Each of a picking robot's three arms, 40 mm thick, swings in a slot of the body, and this part closes the slot's side away from the motor and holds the lower covers there. Taking the arm's mid-plane, the robot's centre line and the shoulder height as datums, its face lies 28 mm from the mid-plane; above it a rib at height 137 has M4 threads 160 and 205 mm out, 97 and 71 mm from the mid-plane, and below it the covers' M4 screws come up at height -77, 210 and 278 mm out, 43 and 52 mm from the mid-plane. Near the centre a conical cover rises inward at 45 degrees from about 169 mm radius at height -77 and must stay clear. The load is the covers' weight, the hall is dry, and 600 are needed a year.

The part must join a rib above to cover screws below and show a clean wall to the arm. One sheet with two bends does all three. It is 1.9 mm 5052-H32 aluminium, which bends to a 2 mm inside radius without cracking, laser cut and painted; 600 a year need no press tool.

The wall stands 28 mm from the mid-plane, 8 mm from the arm's side, and runs from 148 to 288 mm out. Both legs turn away from the arm, so no edge or screw faces it. The upper leg is trimmed aslant to follow the rib and has two 5 mm holes for M4, whose 0.5 mm of play each way takes up an error in the bend's place. A bend 1 degree out moves the lower leg 3.7 mm over the 214 mm height, more than the holes allow, but a push of under 7 N springs the thin wall back over the cover screws. The lower leg reaches 62 mm from the mid-plane and has two 5.4 mm holes for clinch nuts, since 1.9 mm of sheet is too thin for a useful M4 thread.

The lower inner corner is cut away up to height -45, above the conical cover.

The model, in FreeCAD:

```python
"""Slot cheek. The wall of a slot on the side away from the motor: a channel, open away from the arm."""

import math
import FreeCAD as App
import Part
from FreeCAD import Vector

WALL = 3
BOTTOM = -83
COVER_HOLE = 5
SLOT_W, SLOT_TOP = 56, 137
BELLY_SCREW, CHIN_SCREW = (210, 43), (278, 52)  # each side of a slot
DECK_X = 171
RIB_T = 14
SHEET_T, BEND_R = 1.9, 2
CHEEK_U0, CHEEK_U1, CHEEK_FOOT_U, CHEEK_KNEE_Z, CHEEK_FOOT_V = 148, 288, 176, -45, 62
CHEEK_ROOF = [(CHEEK_U1, 44), (200, 86), (CHEEK_U0, 112)]
CHEEK_SCREW_US = (160, 205)
CLINCH_HOLE = 5.4


def polar(radius, angle):
    return radius * math.cos(math.radians(angle)), radius * math.sin(math.radians(angle))


FOOT_Z = BOTTOM + 2 * WALL
RIB_X = DECK_X - RIB_T / 2
CHEEK_SCREWS = [(u, (u / 2 - RIB_X) / polar(1, 30)[0]) for u in CHEEK_SCREW_US]


def rounded(x, corners):
    """A face at x through square corners (y, z) or (y, z, radius)."""
    points = [Vector(x, c[0], c[1]) for c in corners]
    bends = []
    for i, corner in enumerate(corners):
        p = points[i]
        if len(corner) > 2:
            r = corner[2]
            before = (points[i - 1] - p).normalize()
            after = (points[(i + 1) % len(points)] - p).normalize()
            middle = p + (before + after) * (r * (1 - math.sqrt(0.5)))
            bends.append((p + before * r, middle, p + after * r))
        else:
            bends.append((p,))
    edges = []
    for i, bend in enumerate(bends):
        edges.append(Part.LineSegment(bends[i - 1][-1], bend[0]).toShape())
        if len(bend) > 1:
            edges.append(Part.Arc(*bend).toShape())
    return Part.Face(Part.Wire(edges))


def polygon(points):
    return Part.Face(Part.makePolygon(points + points[:1]))


CHEEK_NUTS = [(u, -v) for u, v in (BELLY_SCREW, CHIN_SCREW)]

face, outer = -SLOT_W / 2, BEND_R + SHEET_T
cheek = rounded(CHEEK_U0, [(face, FOOT_Z, outer), (face, SLOT_TOP, outer), (-CHEEK_U0, SLOT_TOP), (-CHEEK_U0, SLOT_TOP - SHEET_T),
                           (face - SHEET_T, SLOT_TOP - SHEET_T, BEND_R), (face - SHEET_T, FOOT_Z + SHEET_T, BEND_R),
                           (-CHEEK_FOOT_V, FOOT_Z + SHEET_T), (-CHEEK_FOOT_V, FOOT_Z)])
cheek = cheek.extrude(Vector(CHEEK_U1 - CHEEK_U0, 0, 0))

# room for the conical cover
cover = polygon([Vector(u, 0, z) for u, z in [(CHEEK_U0, BOTTOM), (CHEEK_FOOT_U, BOTTOM),
                                              (CHEEK_FOOT_U, FOOT_Z + 2 * outer), (CHEEK_U0, CHEEK_KNEE_Z)]])
cheek = cheek.cut(cover.extrude(Vector(0, -CHEEK_U0, 0)))

# the roof follows the base's rib
roof = polygon([Vector(u, v, SLOT_TOP) for u, v in [*[(u, -v) for u, v in CHEEK_ROOF],
                                                    (CHEEK_U0, -CHEEK_U1), (CHEEK_U1, -CHEEK_U1)]])
cheek = cheek.cut(roof.extrude(Vector(0, 0, -outer)))

for u, v in CHEEK_SCREWS:
    cheek = cheek.cut(Part.makeCylinder(COVER_HOLE / 2, outer, Vector(u, v, SLOT_TOP - outer)))
for u, v in CHEEK_NUTS:
    cheek = cheek.cut(Part.makeCylinder(CLINCH_HOLE / 2, outer, Vector(u, v, FOOT_Z)))

result = cheek.removeSplitter()
Part.show(result)
```
